- Last gear and output shaft of a flap drive; a separate toothed sector snaps on top.
- Datum: output axis, z = 0 on the lower bearing's face.
- Bearings: 5.1 mm bore, 5.3 deep, below; 12.2 mm bore, z 10.7 to 14.7, above.
- Driving pinion: PBT-GF30, 8 teeth, module 0.8, shifted +0.35, thickened by 0.1 module, 16.4 mm away, z −0.3 to 5.7, tapering upward by 0.5°.
- Sensor wheel: 18 teeth, module 0.8, shifted +0.35, 20.4 mm away, z 2.2 to 5.7. A mark must face it when the key line stands 9° clockwise of it.
- Sector: sits at z 15; socket 9 mm, 4.4 deep, narrowing 1° a side; keyways 3.5 wide to radius 6.3 at 0° and 180°, 2.4 wide to radius 5.6 at 90°. Finger barbs reach in to radius 5.25 below z 16.4.
- 0.9 Nm blocked; 45 N sideways at z 25; 85 °C.
- 600,000 a year.

At 0.9 Nm a tooth carries 0.9/0.0132 = 68 N, about 50 MPa at the root when hot. PA6-GF30 bears it and differs from the PBT pinion. Wheel and shaft are one moulding, so no joint between them can slip.

The sector's push acts above the bearings, so the upper journal is the large one, 12 mm, and the lower pivot only 4.9 mm. A 13.2 mm collar under the upper bearing limits end play to 0.2 mm.

The shaft narrows by 1° a side and its two main keys are 0.02 mm oversize, which takes up play in the sector. The third key allows one position only. Notches 1.5 mm high under the main keys catch the sector's fingers; they need two slides in the mould.

A 6.4 mm core keeps the shaft's wall thin for moulding. Torsion there is only about 8 MPa. The wheel is hollowed to a 1.8 mm web, and the timing mark is a shallow dimple on top of the rim, 9° from a key.

The part in FreeCAD (millimetres):

```python
"""Output wheel."""

import math

import FreeCAD as App
import Part
from FreeCAD import Vector

DRAFT = 0.7
SLIP = 0.15
CRUSH = 0.04  # half of it is the main keys' excess width over the sector's keyways
ROOT_R = 0.5  # inside corners of mouldings
WALL = 1.5
PIP_H = 0.3
COARSE = 0.8
OUTPUT_TEETH = 33
SHIFT = 0.35
STOUT_2 = 0.1
BACKLASH = 0.1
TOOTH_ROOT_R = 0.38
TOOTH_DRAFT = 0.5  # opposite to the driving pinion's, so that the flanks lie parallel
END_PLAY = 0.2
WHEEL_Z, WHEEL_H, WHEEL_WEB, WHEEL_RIM, WHEEL_HUB_D = 9.3, 5.7, 1.8, 19.6, 9
PIVOT_D, PIVOT_L, COLLAR_D, COLLAR_TOP, JOURNAL_D, CORE_D, LEAD_IN = 4.9, 4, 13.2, 19.8, 12, 6.4, 0.5
KEY_ANGLE = -24  # at delivery, in the middle of the travel
SENSOR_ANGLE = -15
MARK_R = 0.6
HUB_Z = 24.3
SPIGOT_H = 4.4
BORE = 9
KEY_W = 3.5
KEY_R = 5.7
INDEX_W, INDEX_R, TAPER = 2.4, 5.6, 1  # a third key lets the sector on one way only, and the taper takes up all play
FINGER_BARB = 0.45
KEY_NOTCH_H = 1.5


def lean(height, angle=DRAFT):
    """How far a drafted face moves over this height."""
    return height * math.tan(math.radians(angle))


def edges_at(body, z):
    """The edges that lie at this height."""
    return [e for e in body.Edges if all(abs(v.Z - z) < 1e-5 for v in e.Vertexes)]


def prism(d, z0, z1, angle=DRAFT, edge=0):
    """A disc raised or sunk from z0 to z1, narrowing by the draft; the far edge may be rounded."""
    height = abs(z1 - z0)
    base = Vector(0, 0, z0)
    direction = Vector(0, 0, 1 if z1 > z0 else -1)
    if angle:
        body = Part.makeCone(d / 2, d / 2 - lean(height, angle), height, base, direction)
    else:
        body = Part.makeCylinder(d / 2, height, base, direction)
    if edge:
        body = body.makeFillet(edge, edges_at(body, z1))
    return body


def gear(m, z, shift, stout, height, inset=0):
    """The outline of a gear, 20 degrees pressure angle, drawn in by the inset; its flanks are arcs through the involute."""
    root, tip = m * (z / 2 + shift - 1.25), m * (z / 2 + shift + 1)
    alpha = math.radians(20)
    base = m * z / 2 * math.cos(alpha)

    def flank(r):
        roll = math.acos(min(base / r, 1))
        half = (
            (math.pi / 2 + 2 * shift * math.tan(alpha) + stout - BACKLASH / 2) / z
            + math.tan(alpha) - alpha - math.tan(roll) + roll
        )
        return Vector(r * math.cos(half), r * math.sin(half), 0)

    # Centre and radius of the flank's arc
    start = max(base, root + m / 2)
    a, b, c = [flank(r) for r in (start, (start + tip) / 2, tip)]
    aa, bb, cc = a.dot(a), b.dot(b), c.dot(c)
    det = 2 * (a.x * (b.y - c.y) + b.x * (c.y - a.y) + c.x * (a.y - b.y))
    centre = Vector(
        (aa * (b.y - c.y) + bb * (c.y - a.y) + cc * (a.y - b.y)) / det,
        (aa * (c.x - b.x) + bb * (a.x - c.x) + cc * (b.x - a.x)) / det,
        0,
    )
    radius = (a - centre).Length - inset

    # Flank, from the radial line at its heel to the flat tip
    along = Vector(a).normalize()
    out = Vector(-along.y, along.x, 0)
    reach = math.sqrt(radius**2 - (centre.dot(out) + inset) ** 2)
    heel = along * (centre.dot(along) + reach) - out * inset
    x = c.x - inset
    corner = Vector(x, centre.y + math.sqrt(radius**2 - (x - centre.x) ** 2), 0)
    belly = centre + ((heel + corner) * 0.5 - centre).normalize() * radius

    # Root fillet, from the root circle to the radial line
    r = TOOTH_ROOT_R * m
    middle = along * math.sqrt((root + r) ** 2 - r**2) + out * r
    up = Vector(middle).normalize()
    toe = middle - up * (r + inset)
    hollow = middle - (up + out).normalize() * (r + inset)
    foot = middle - out * (r + inset)

    def other(p):
        return Vector(p.x, -p.y, 0)

    pitch = 2 * math.pi / z
    gap = Vector((root - inset) * math.cos(pitch / 2), (root - inset) * math.sin(pitch / 2), 0)
    following = Vector(
        toe.x * math.cos(pitch) + toe.y * math.sin(pitch),
        toe.x * math.sin(pitch) - toe.y * math.cos(pitch),
        0,
    )
    tooth = [
        Part.Arc(other(toe), other(hollow), other(foot)).toShape(),
        Part.LineSegment(other(foot), other(heel)).toShape(),
        Part.Arc(other(heel), other(belly), other(corner)).toShape(),
        Part.LineSegment(other(corner), corner).toShape(),
        Part.Arc(corner, belly, heel).toShape(),
        Part.LineSegment(heel, foot).toShape(),
        Part.Arc(foot, hollow, toe).toShape(),
        Part.Arc(toe, gap, following).toShape(),
    ]
    edges = [
        e.rotated(Vector(0, 0, 0), Vector(0, 0, 1), 360 * i / z)
        for i in range(z)
        for e in tooth
    ]
    return Part.Wire(edges).translated(Vector(0, 0, height))


def drafted_gear(m, z, shift, stout, z0, z1):
    """Teeth that narrow from z0 to z1, and have their thickness half way."""
    inset = lean(abs(z1 - z0), TOOTH_DRAFT)
    stout += inset / m
    wires = [gear(m, z, shift, stout, z1, inset), gear(m, z, shift, stout, z0)]
    return Part.makeLoft(wires, True, True)


def tapered_block(length, width, y, z0, z1):
    """A block centred on x = 0 and y, its four sides leaning in by the taper."""
    inset = lean(z1 - z0, TAPER)
    x, w = length / 2, width / 2
    block = Part.makeWedge(-x, 0, -w, -w + inset, -x + inset, x, z1 - z0, w, w - inset, x - inset)
    # The wedge narrows along y; stand it up
    block.rotate(Vector(0, 0, 0), Vector(1, 0, 0), 90)
    block.translate(Vector(0, y, z0))
    return block


def keyed(d, key_w, key_r, index_w, z0, z1):
    """A tapered spigot with two keys along x and an index key on +y."""
    keys = tapered_block(2 * key_r, key_w, 0, z0, z1)
    index = tapered_block(index_w, INDEX_R, INDEX_R / 2, z0, z1)
    return prism(d, z0, z1, TAPER).fuse(keys).fuse(index).removeSplitter()


def timing_mark(r, angle, z):
    a = math.radians(angle)
    return prism(2 * MARK_R, z, z - PIP_H, 0).translated(Vector(r * math.cos(a), r * math.sin(a), 0))


def key_notch(reach=JOURNAL_D):
    """The notch at the root of the key on +x, in the output wheel's own heights."""
    x0 = KEY_R - FINGER_BARB - SLIP
    return Part.makeBox(reach - x0, KEY_W, KEY_NOTCH_H, Vector(x0, -KEY_W / 2, HUB_Z - WHEEL_Z))


def output_mark():
    return timing_mark(WHEEL_RIM / 2 + MARK_R, SENSOR_ANGLE - KEY_ANGLE, WHEEL_H)


# Output wheel with its keyed, tapered shaft and its timing mark
shoulder = HUB_Z - WHEEL_Z
journal = prism(JOURNAL_D, COLLAR_TOP - WHEEL_Z, shoulder, 0)
journal = journal.makeChamfer(0.25, edges_at(journal, shoulder))
spigot_top = shoulder + SPIGOT_H - END_PLAY
spigot = keyed(BORE, KEY_W + CRUSH / 2, KEY_R, INDEX_W, shoulder, spigot_top)
spigot = spigot.makeChamfer(LEAD_IN, edges_at(spigot, spigot_top))

result = (
    drafted_gear(COARSE, OUTPUT_TEETH, -SHIFT, -STOUT_2, WHEEL_H, 0)
    .cut(prism(WHEEL_RIM, 0, WHEEL_H - WHEEL_WEB, edge=ROOT_R))
    .cut(output_mark())
    .fuse(prism(WHEEL_HUB_D, WHEEL_H, 0))
    .fuse(prism(PIVOT_D, 0, -PIVOT_L, 0, ROOT_R))
    .fuse(prism(COLLAR_D, WHEEL_H, COLLAR_TOP - WHEEL_Z))
    .fuse(journal)
    .fuse(spigot)
    .cut(key_notch())
    .cut(key_notch().rotated(Vector(0, 0, 0), Vector(0, 0, 1), 180))
    .cut(prism(CORE_D, shoulder + SPIGOT_H, WHEEL_WEB))
    .cut(prism(PIVOT_D - 2 * WALL, -PIVOT_L, 0))
    .removeSplitter()
)
Part.show(result)
```
